A laser fibre, a cable and two water hoses hang in a loop from a robot's elbow to its welding head. Something must hold them up above the elbow.

It mounts on a flat, upright aluminium plate with two M8 threads, 38 mm apart on a line that leans 19° from vertical. The lines are gripped by a bought clamp with an M8 stem, 13 mm long; their middle sits 34 mm beyond the stem's seat. The fibre and the water hoses plug in 192 mm above the lower thread. The clamp must hold them at least 130 mm above that, so that the fibre can turn over gently.

Keep it short, since the shoulder motor passes close by when the elbow folds back. Allow 100 N at the clamp in any direction. 300 a year, indoors, with spatter.

The job is one clamp held at one height, so a straight bar is enough. I saw 25 mm square 6061 to 340 mm and drill it; a bent tube or a bracket would need tooling or welding.

Two 9 mm holes, 12 and 50 mm from the foot, take the M8 screws. The flat side against the plate and the two screws stop it turning. An M8 thread, 16 mm deep in the top end, takes the clamp's stem.

Leaning at 19°, the clamp's middle stands (340 + 34 − 12) × cos 19° = 342 mm above the lower screw. That's 150 mm above the ports, a little more than asked, and I add no further length because of the shoulder motor.

The weakest section is at the upper hole: 100 N × 324 mm / 1,667 mm³ = 19 MPa. The tip gives about half a millimetre, which hoses don't mind.

The model, in build123d:

```python
"""Hose mast. It lies along x, with its foot at x = 0; its -z side goes against the plate."""

import math
from typing import NamedTuple
from build123d import *

ORIGIN = Location()
FLIP = Rot(180, 0, 0)
PITCH = {3: 0.5, 4: 0.7, 5: 0.8, 6: 1, 8: 1.25, 10: 1.5, 12: 1.75, 16: 2, 20: 2.5}
TAP_DRILL = {3: 2.5, 4: 3.3, 5: 4.2, 6: 5, 8: 6.8, 10: 8.5, 12: 10.2, 16: 14, 20: 17.5}
DRILL_POINT = 118


def facing(origin, z, x):
    return Location(Plane(origin, x_dir=x, z_dir=z))


ALONG_X = facing((0, 0, 0), (1, 0, 0), (0, 0, 1))


class Holes(NamedTuple):
    """Like holes along the z of frame. Their mouths lie at z and face +z (way 1) or -z (way -1)."""

    frame: Location
    z: float
    way: int
    spots: list
    d: float
    depth: float
    kind: str = "plain"  # or tapped, reamed
    through: bool = False
    sink: tuple = (0, 0)  # counterbore: diameter, depth
    deeper: float = 0  # the tap drill runs on so much further

    def places(self, lift=0.0):
        return [self.frame * Pos(x, y, self.z + self.way * lift) * (ORIGIN if self.way > 0 else FLIP) for x, y in self.spots]

    def seats(self, lift=0.0):
        """Where the screws' heads bear."""
        return self.places(lift - self.sink[1])

    @property
    def drilled(self):
        """Depth of the drill's full diameter."""
        return self.depth + (0 if self.through else {"tapped": 3 * PITCH.get(self.d, 0) + self.deeper, "reamed": 0.5, "plain": 0}[self.kind])

    @property
    def drill(self):
        return {"tapped": TAP_DRILL.get(self.d), "reamed": self.d - 0.2, "plain": self.d}[self.kind]


def outline(points):
    """A sketch through (x, y) or (x, y, corner radius) points."""
    with BuildSketch() as sketch:
        with BuildLine():
            Polyline(*[p[:2] for p in points], close=True)
        make_face()
        for x, y, radius in (p for p in points if len(p) > 2):
            fillet(sketch.vertices().sort_by_distance((x, y, 0))[0], radius)
    face = sketch.sketch.face()
    return Sketch([face if face.normal_at().Z > 0 else -face])


def turn(points, at=ORIGIN, mode=Mode.ADD):
    """Revolves (diameter, z) or (diameter, z, corner radius) points about the z of at."""
    half = at * Location(Plane.XZ) * outline([(p[0] / 2, *p[1:]) for p in points])
    return revolve(half, Axis(at.position, at.z_axis.direction), mode=mode)


def solid_of(points):
    with BuildPart() as tool:
        turn(points)
    return tool.part


def drill(*patterns):
    for holes in patterns:
        points = [(0, 0.2), (holes.d, 0.2)]
        if holes.sink[0]:
            points = [(0, 3), (holes.sink[0], 3), (holes.sink[0], -holes.sink[1]), (holes.d, -holes.sink[1])]
        if holes.through:
            points += [(holes.d, -holes.depth - 0.2), (0, -holes.depth - 0.2)]
        else:
            tip = holes.drilled + holes.drill / 2 / math.tan(math.radians(DRILL_POINT / 2))
            points += [*dict.fromkeys([(holes.d, -holes.depth), (holes.drill, -holes.depth), (holes.drill, -holes.drilled)]), (0, -tip)]
        tool = solid_of(points)
        add([place * tool for place in holes.places()], mode=Mode.SUBTRACT)


MAST_SIDE = 25
MAST_LONG = 340
MAST_BOLTS = Holes(ORIGIN, MAST_SIDE / 2, 1, [(12, 0), (50, 0)], 9, MAST_SIDE, through=True)
MAST_TAP = Holes(ALONG_X, MAST_LONG, 1, [(0, 0)], 8, 16, "tapped")

with BuildPart() as mast:
    Box(MAST_LONG, MAST_SIDE, MAST_SIDE, align=(Align.MIN, Align.CENTER, Align.CENTER))
    drill(MAST_BOLTS, MAST_TAP)

result = mast.part
```
